The holding brake of a robot motor squeezes a steel disc between two flat steel faces. One friction ring is bonded to each side of the disc. The axis and the disc's middle plane are the datum.

- Disc: 112 mm outside, 2 mm thick.
- Steel faces: one covers 65 to 136 mm across, the other 90 to 136 mm. Applied, they stand 5 mm apart.
- Fixed spacers begin at radius 57.
- Spring force: 1,220 N when new.
- The two rings together must hold at least 35 N m, with some in hand for wear and weak springs.
- Total wear allowed: 0.25 mm over both rings.
- Mostly static; a few emergency stops from speed. Dry, near 100 °C.
- 40,000 a year, two to a motor.

Holding torque is force times friction times mean radius, so the ring belongs as far out as it can go. It ends at 112 mm, flush with the disc and 1 mm clear of the spacers. A 100 mm bore puts the mean radius at 53 mm. At a friction of 0.35 two faces hold 2 × 0.35 × 1,220 × 0.053 = 45 N m, which leaves 10 N m for wear and weak springs.

A wider ring would only reach inward and lower that radius. At 6 mm wide it has 2,000 mm² and a pressure of 0.6 MPa, which a phenolic friction compound takes.

Each ring is 1.5 mm thick: two of them and the disc fill the 5 mm. The wear allowed is about 0.13 mm each, so most of the thickness remains. The compound is pressed hot in a shut mould and faced to thickness, since a thin ring widens the brake's air gap and a thick one narrows it.

CAD program (CadQuery, mm):

```python
"""Brake lining. z = 0 is the face bonded to the disc, 1 mm from the disc's middle plane; z runs away from the disc."""

import cadquery as cq

DISC_D = 112
LINING_BORE = 100
LINING_T = 1.5

result = cq.Workplane("XY").circle(DISC_D / 2).circle(LINING_BORE / 2).extrude(LINING_T)
```
